A long bracket carries tool cables beside a robot's forearm. Its front end is screwed to the arm; this part must hold up its rear end.

Take as datum the M4 thread in the forearm, at the outer surface of the steel lid that covers it:
- The lid is flat and upright, with a clearance hole at the thread.
- The bracket's upper face lies 52 mm below the datum. Its 4.5 mm hole is 50 mm out from the lid, in line with the datum along the arm.
- Near that hole, the bracket's inner edge is 39 mm out from the lid.
- Share of the load: 1.5 kg, three times that in motion, from any side as the forearm rolls.
- Both screws must be reachable with a straight key.
- Coolant splash.
- 1,500 a year.

The two screw faces are at right angles and offset by 50 mm out and 52 mm down. One strip, 30 mm wide and bent three times, joins them: a foot on the lid, a step outward, a drop, and a shelf on top of the bracket.

The foot turns up from the step and the drop goes down from it. That leaves the foot screw open to a key from outside. The shelf screw is reached from above, beside the drop.

The load is 1.5 × 9.81 × 3 = 44 N. Pulling at a slant, it acts 70 mm from the foot screw and bends the strip there with 3.1 N m. Beside the hole 38 mm³ remains, which gives 81 MPa, well below the yield of S355.

The strip is laser-cut, with one 4.5 mm hole at each end. Every bend has a 3 mm inner radius. Paint protects it from coolant.

CAD program (CadQuery, mm):

```python
"""Bracket stand. The origin is the robot's wrist centre: X points out from the lid, Y back along the forearm, Z up. The brief's datum lies at (46, 421, 30)."""

import cadquery as cq

CLEAR = {3: 3.4, 4: 4.5, 5: 5.5, 6: 6.6, 8: 9, 10: 11, 12: 13.5, 16: 18}

NECK_FLAT = 43
NECK_PLATE_THICK = 3
BRACKET_THICK = 3
BRACKET_Z = -22
STAND_SPOT, STAND_FOOT, STAND_WIDE = (421, 30), (96, 421), 30
STAND_X = NECK_FLAT + NECK_PLATE_THICK

t = BRACKET_THICK

# corners (x, z) of the two sides of the sheet
under = [(STAND_X, 37.5), (STAND_X, 16), (82, 16), (82, BRACKET_Z), (104.5, BRACKET_Z)]
over = [(STAND_X + t, 37.5), (STAND_X + t, 16 + t), (82 + t, 16 + t), (82 + t, BRACKET_Z + t), (104.5, BRACKET_Z + t)]

stand = (
    cq.Workplane("XZ", origin=(0, STAND_SPOT[0] - STAND_WIDE / 2, 0))
    .polyline(under + over[::-1])
    .close()
    .extrude(-STAND_WIDE)
)

# Sheet bent square, with an inner radius of one thickness
bends = [(over[1], under[1]), (under[2], over[2]), (over[3], under[3])]
for inner, outer in bends:
    for (x, z), radius in ((inner, t), (outer, 2 * t)):
        stand = stand.edges(cq.selectors.NearestToPointSelector((x, STAND_SPOT[0], z))).fillet(radius)

neck_hole = (
    cq.Workplane("YZ", origin=(STAND_X, 0, 0))
    .pushPoints([STAND_SPOT])
    .circle(CLEAR[4] / 2)
    .extrude(t)
)
foot_hole = (
    cq.Workplane("XY", origin=(0, 0, BRACKET_Z))
    .pushPoints([STAND_FOOT])
    .circle(CLEAR[4] / 2)
    .extrude(t)
)

result = stand.cut(neck_hole).cut(foot_hole)
```
